- Two of these keep a 15 kg battery in place on a robot's chassis. The battery is slid out lengthwise through them for service, so they must not grip it.
- Datum: top of the chassis plate, and the battery's middle line.
- The battery is 170 mm wide and 160 mm high, and stands on rails 30 mm high, flush with its sides.
- The chassis has an M5 thread 103 mm to each side of the middle line for each strap.
- A steel deck lies 198 mm above the chassis.
- Other parts hold the battery's ends.
- Load: a hard stop at 0.4 g pushes the battery sideways against the straps with 59 N, half on each.
- 4,000 a year.

The battery has to pass through, so this is a cage with play and not a clamp. A 30 × 2 mm flat bar of S235 is bent to a top hat, drilled and powder coated. Bar stock has the right width already, so nothing is cut but its length.

Inside, the strap is 172 mm wide and 191.5 mm high. That leaves 1 mm beside the battery and 1.5 mm above it. The strap's top lies 193.5 mm above the chassis, under the deck.

If one leg alone took its 29 N at the battery's mid-height, 110 mm up, it would see 3.2 N m. On a section modulus of 20 mm³ that is 160 MPa, below the steel's yield of 235 MPa. Friction on the rails lowers it further.

The two feet turn outward and have 5.5 mm holes, so the screws are driven from above, before the deck and the battery go in.

CAD program (CadQuery, mm):

```python
"""Battery strap. The chassis's top lies at z = 174, and the battery's middle line at y = -75."""

import cadquery as cq

CHASSIS_Z = 174
SHEET_T = 2
RAIL = 30  # height of the rails on which the battery stands and slides out
BATTERY_Y = (-160, 10)
BATTERY_Z = (CHASSIS_Z + RAIL, 364)
STRAP_W = 30
STRAP_FOOT = 29
STRAP_Z = BATTERY_Z[1] + 1.5
CLEAR = {3: 3.4, 4: 4.5, 5: 5.5, 6: 6.6, 8: 9}  # ISO 273, medium

STRAP_SCREWS = [(0, y) for y in (BATTERY_Y[0] - 18, BATTERY_Y[1] + 18)]

(y0, y1), top = BATTERY_Y, STRAP_Z
strap = (
    cq.Workplane("YZ")
    .polyline([
        (y0 - STRAP_FOOT, CHASSIS_Z),
        (y0 - 1, CHASSIS_Z),
        (y0 - 1, top),
        (y1 + 1, top),
        (y1 + 1, CHASSIS_Z),
        (y1 + STRAP_FOOT, CHASSIS_Z),
        (y1 + STRAP_FOOT, CHASSIS_Z + SHEET_T),
        (y1 + 1 + SHEET_T, CHASSIS_Z + SHEET_T),
        (y1 + 1 + SHEET_T, top + SHEET_T),
        (y0 - 1 - SHEET_T, top + SHEET_T),
        (y0 - 1 - SHEET_T, CHASSIS_Z + SHEET_T),
        (y0 - STRAP_FOOT, CHASSIS_Z + SHEET_T),
    ])
    .close()
    .extrude(STRAP_W / 2, both=True)
)

# Bends: inner radius of one sheet thickness, outer radius of two
strap = strap.edges("|X").edges("not (<Y or >Y)").edges("not (<Z or >Z)").fillet(SHEET_T)
strap = strap.edges("|X").edges("not (<Y or >Y)").edges("<Z or >Z").fillet(2 * SHEET_T)

# Screw holes in the feet
strap = strap.cut(
    cq.Workplane("XY", origin=(0, 0, CHASSIS_Z - 1))
    .pushPoints(STRAP_SCREWS)
    .circle(CLEAR[5] / 2)
    .extrude(SHEET_T + 2)
)

result = strap
```
